Guide a sliding, turning eyepiece in a pyrometer's rear panel, and carry the sight line inward. Zero is the mouth at the eye's end. The panel's inner face is at 12.2 mm, with an M18 x 1 thread cut 8.5 mm deep from it; the rest of the hole is 17 mm. A display board with an 18 mm hole lies at 14.2 to 15.8 mm. The eyepiece stem is 11.94 mm in diameter and reaches 26 mm in. It carries a 1.5 mm O-ring at 8 to 10 mm, pulls out 5 mm, and has a groove from 14.25 to 22.25 mm for a limiting screw. It must stay where it is put. A polarising disc, 8 x 2 mm, belongs near the far end, and a fixed relay tube begins at 58 mm. Splashes reach the outside. Build 600 a year.

The tube comes off with the panel, so it screws into it and stops at 57 mm, 1 mm short of the relay tube. I turn it from 6061 and anodise it.

A 20 mm flange, 1.5 mm thick, seats on the panel's inner face and ends 0.5 mm before the board. Thread-locker holds and seals the thread. The collar is 16.9 mm, which passes both the panel's 17 mm hole and the board's 18 mm one. Beyond 30 mm the tube tapers to 14 mm.

The guide bore is 12 mm and 27 mm deep, with a tapered mouth that ends at 1.5 mm; the O-ring, fully pulled out, sits at 3 to 5 mm, still in full bore. An M2.5 hole at 16 mm takes the limiting screw.

The bonded disc closes the far end, so a moving stem would pump air and creep back. A 2 mm vent at 25.5 mm opens into the case to prevent that.

The model, in FreeCAD:

```python
"""Sight tube."""

import FreeCAD as App
import Part
from FreeCAD import Vector

PANEL_Y = 6.5
M25_D = 2.5
RELAY_Y = 66.5
RELAY_T = 3
DIMMER_D = 8
GLASS_T = 2
LEAD_IN = 1.5
SIGHT_Y = 4.5
COLLAR_D = 16.9
EYE_BORE = 12
STEM_L = 26
LIGHT_D = 7
GUIDE_SCREW_Z = 16
GLASS_SEAT = GLASS_T + 0.2
SIGHT_D, RELAY_SEAT = 14, RELAY_T + 1
RELAY_TUBE_Y = RELAY_Y - RELAY_SEAT
PANEL_T = 10.2
PANEL_PORT_D = 18
SIGHT_L, COLLAR_L = RELAY_TUBE_Y - SIGHT_Y - 1, 30
DIMMER_Z = SIGHT_L - GLASS_SEAT
SIGHT_SHOULDER, SIGHT_FLANGE_D, SIGHT_FLANGE_T = PANEL_Y + PANEL_T - SIGHT_Y, 20, 1.5
VENT_D, VENT_Z = 2, STEM_L - 0.5  # into the case, so that no suction draws the eyepiece back
SIGHT_RELIEF_D, SIGHT_RELIEF_START = PANEL_PORT_D - 1.4, SIGHT_SHOULDER - 2
SIGHT_THREAD_START = SIGHT_SHOULDER - 6.5
# diameter, z and, where there is one, the chamfer of the corner
SIGHT_OUT = [(COLLAR_D, 0, 0.4), (COLLAR_D, SIGHT_THREAD_START), (PANEL_PORT_D, SIGHT_THREAD_START + 0.5),
             (PANEL_PORT_D, SIGHT_RELIEF_START), (SIGHT_RELIEF_D, SIGHT_RELIEF_START), (SIGHT_RELIEF_D, SIGHT_SHOULDER),
             (SIGHT_FLANGE_D, SIGHT_SHOULDER), (SIGHT_FLANGE_D, SIGHT_SHOULDER + SIGHT_FLANGE_T),
             (COLLAR_D, SIGHT_SHOULDER + SIGHT_FLANGE_T), (COLLAR_D, COLLAR_L), (SIGHT_D, COLLAR_L + 3), (SIGHT_D, SIGHT_L, 1)]
SIGHT_IN = [(EYE_BORE + 1, 0), (EYE_BORE, LEAD_IN), (EYE_BORE, STEM_L + 1), (LIGHT_D, STEM_L + 1), (LIGHT_D, DIMMER_Z),
            (DIMMER_D + 0.1, DIMMER_Z), (DIMMER_D + 0.1, SIGHT_L)]


def half_section(outside, inside):
    corners = outside + inside[::-1]
    points = [Vector(c[0] / 2, 0, c[1]) for c in corners]
    outline = []
    for i, corner in enumerate(corners):
        p = points[i]
        if len(corner) == 3:
            for neighbour in (points[i - 1], points[(i + 1) % len(points)]):
                outline.append(p + (neighbour - p).normalize() * corner[2])
        else:
            outline.append(p)
    return Part.Face(Part.makePolygon(outline + outline[:1]))


tube = half_section(SIGHT_OUT, SIGHT_IN).revolve(Vector(0, 0, 0), Vector(0, 0, 1), 360)
guide_screw = Part.makeCylinder(M25_D / 2, COLLAR_D, Vector(0, 0, GUIDE_SCREW_Z), Vector(0, 1, 0))
vent = Part.makeCylinder(VENT_D / 2, COLLAR_D, Vector(0, 0, VENT_Z), Vector(0, 1, 0))

result = tube.cut(guide_screw).cut(vent)
Part.show(result)
```
